A steering frame rests on a post and must not lift off it when somebody leans on its far side, which pulls up with about 0.3 kN; this part holds it down. From the top of the post's 15 mm neck, a 12 mm journal rises; an acetal pad, 24 mm outside and 15.4 mm inside, lies with its upper face 0.75 mm below and may turn a few degrees with the frame, 0.05 mm clear of this part; shims 12 × 18 mm, about 0.3 mm thick, lie on the neck to set that play; and the inner ring of a 12 × 28 × 8 mm ball bearing, 17.1 mm across, must sit 3.3 mm above, its outer ring free. One per machine makes 400 a year.

Running face and shim seat must be parallel, or the 0.05 mm of play is lost. So I turn underside, recess and bore in one chucking, from stainless 303, which gives the acetal a smooth partner that doesn't rust.

The underside is 24 mm across like the pad. A recess 18.4 mm wide and 1 mm deep takes the shims and drops over the neck: 1 mm less 0.3 mm of shim puts the running face 0.7 mm below the neck's top, just clear of the pad. The ring left for contact measures about 157 mm², so 0.3 kN presses with 1.9 MPa, which acetal bears easily.

On top, a hub 16 mm wide and 1 mm high touches only the bearing's inner ring. The bore is 12.1 mm, an easy fit on the journal.

The model, in FreeCAD:

```python
"""Thrust collar, upright as fitted. Z = 0 is the running face, 0.7 mm below the top of the post's neck."""

import FreeCAD as App
import Part
from FreeCAD import Vector

LEAD_IN = 0.5
SEAT_PLAY = 0.1
BEARING_6001 = (12, 28, 8, 17.1)
COLLAR_D = 24
KEEPER_H, KEEPER_HUB_D, KEEPER_HUB_H, KEEPER_RECESS_D, KEEPER_RECESS = 4, 16, 1, 18.4, 1  # the thrust collar

collar = Part.makeCylinder(COLLAR_D / 2, KEEPER_H - KEEPER_HUB_H)
collar = collar.fuse(Part.makeCylinder(KEEPER_HUB_D / 2, KEEPER_H)).removeSplitter()
collar = collar.cut(Part.makeCylinder((BEARING_6001[0] + SEAT_PLAY) / 2, KEEPER_H + 2, Vector(0, 0, -1)))
collar = collar.cut(Part.makeCylinder(KEEPER_RECESS_D / 2, KEEPER_RECESS))
collar = collar.cut(Part.makeCone(KEEPER_RECESS_D / 2 + LEAD_IN, KEEPER_RECESS_D / 2, LEAD_IN))

result = collar.removeSplitter()
Part.show(result)
```
